Four motor controllers stand back to back on this bracket, two on each side, at the edge of a robot's deck. Each is 130 mm high, reaches 80 mm out from the bracket, is 24 mm thick and weighs 170 g. Its back has M3 clearance holes 4 and 126 mm above its foot, 4 mm off its centreline. Measure y outward from the robot's centre and z from the rails' mid-height. The controllers' feet are at z = 33 and their centrelines at y = 107.5 and 132.5. The deck's top is at z = 27, with two 4.5 mm holes at y = 104, lying 12 and 27 mm to one side of the bracket's middle plane. A loaded rack must come off whole, from below the deck. It rides indoors on a machine that steps and jolts. Eight a year are needed.

Boxes on both sides call for a thin spine between them, so I fold the bracket from 2 mm 5052 sheet. Laser and brake need no tooling at eight a year.

The spine runs from y = 94 to 149 and up to z = 165. Alone it would flex sideways under the controllers, so its outer edge is bent into a 28 mm flange, tapered at the top. The flange stands 2.5 mm clear of the outer controllers.

At the bottom a 34 mm foot turns the other way and lies on the deck. It holds two pressed-in M4 nuts, so the screws come from below and no controller has to be removed first.

Eight pressed M3 studs carry the controllers, two for each. The holes' 4 mm offset puts the studs of opposite boxes 8 mm apart, so every box comes off alone. A 32 × 100 mm window between the stud rows takes out metal that carries little.

A pressed M3 stud needs about 5.6 mm from its centre to any edge, or the sheet bulges and grips it poorly. That sets two of the spine's edges. A top at z = 164 would leave the upper four studs 5 mm, so it lies at z = 165. A lower edge straight along z = 35 would leave the stud at y = 136.5, z = 37 only 3.2 mm to the corner of the notch between foot and flange. So between y = 139 and 143 that edge steps down to z = 31.5, which is still 0.5 mm above the foot's bend. That leaves 6 mm at both places.

CAD program (OpenSCAD, mm):

```openscad
// Rack bracket. A spine between the controllers, with a foot on the deck and a stiffening flange outside.

$fn = 96;
eps = 0.01;

RAIL_H = 50;
DECK_Z = RAIL_H / 2;
DECK_T = 2;
CUT_R = 5;
CLINCH_D = 5.4;
SHEET_R = 2;
RACK_T = 2;
RACK_Y = [94, 149];
RACK_TOP = 165;
RACK_FLANGE = 28;
RACK_FLANGE_TOP = 9;
RACK_SHOULDER = 120;
RACK_FLANGE_FOOT = 35;
RACK_FOOT = 34;
RACK_FOOT_Y = 139;
RACK_STEP = [143, 31.5];  // beside the foot the spine reaches down to this z, as far out as this y: 6 mm of sheet round the stud there
RACK_CUT = [32, 100];  // lightening between the controllers
RACK_CUT_AT = [120, 99];
RACK_SCREWS = [[-12, 104], [-27, 104]];  // from under the deck, so that a loaded rack comes off whole
CONTROLLER_Z = 33;
CONTROLLER_ROWS = [132.5, 107.5];  // each controller has two studs of its own
CONTROLLER_BOLTS = [4, 126];
CONTROLLER_STAGGER = 4;

// Plain holes whose mouths lie in the XY plane; they go in downwards.
module drill(spots, d, depth) {
    for (spot = spots)
        translate([spot.x, spot.y, -depth - eps])
            cylinder(d = d, h = depth + 2 * eps);
}

// The section of a bent sheet whose middle runs along +x and +y from a corner at the origin.
module bent_section(x, y, thickness) {
    r = SHEET_R + thickness / 2;
    step = 360 / $fn;
    polygon([
        [x, -thickness / 2],
        [x, thickness / 2],
        for (a = [270 : -step : 180]) [r, r] + SHEET_R * [cos(a), sin(a)],
        [thickness / 2, y],
        [-thickness / 2, y],
        for (a = [180 : step : 270]) [r, r] + (SHEET_R + thickness) * [cos(a), sin(a)]
    ]);
}

RACK_STUDS = [
    for (y = CONTROLLER_ROWS, way = [1, -1], z = CONTROLLER_BOLTS)
        [y + way * CONTROLLER_STAGGER, CONTROLLER_Z + z]
];

foot = DECK_Z + DECK_T + RACK_T / 2;
face = RACK_Y[1] - RACK_T / 2;

module spine_and_flange() {
    translate([0, face, RACK_FLANGE_FOOT])
        linear_extrude(RACK_TOP - RACK_FLANGE_FOOT)
            mirror([0, 1])
                bent_section(RACK_FLANGE, face - RACK_Y[0], RACK_T);
}

module deck_foot() {
    translate([0, RACK_FOOT_Y, foot])
        rotate([90, 0, 0])
            linear_extrude(RACK_FOOT_Y - RACK_Y[0])
                mirror([1, 0])
                    bent_section(RACK_FOOT, RACK_FLANGE_FOOT - foot + eps, RACK_T);
}

module spine_step() {
    translate([-RACK_T / 2, RACK_FOOT_Y - eps, RACK_STEP[1]])
        cube([RACK_T, RACK_STEP[0] - RACK_FOOT_Y + eps, RACK_FLANGE_FOOT - RACK_STEP[1] + eps]);
}

// Tapers the flange from the shoulder to the top.
module flange_taper() {
    shoulder = [RACK_FLANGE, RACK_SHOULDER];
    top = [RACK_FLANGE_TOP, RACK_TOP];
    run = top - shoulder;
    translate([0, RACK_Y[1] + eps, 0])
        rotate([90, 0, 0])
            linear_extrude(RACK_T + 2 * eps)
                polygon([shoulder - run, [shoulder.x - run.x, top.y + run.y], top + run]);
}

module lightening() {
    rotate([90, 0, 90])
        linear_extrude(2 * RACK_T, center = true)
            translate(RACK_CUT_AT)
                offset(r = CUT_R)
                    square(RACK_CUT - 2 * [CUT_R, CUT_R], center = true);
}

difference() {
    union() {
        spine_and_flange();
        deck_foot();
        spine_step();
    }
    flange_taper();
    lightening();
    translate([RACK_T / 2, 0, 0])
        rotate([90, 0, 90])
            drill(RACK_STUDS, 3, RACK_T);
    translate([0, 0, foot + RACK_T / 2])
        drill(RACK_SCREWS, CLINCH_D, RACK_T);
}
```
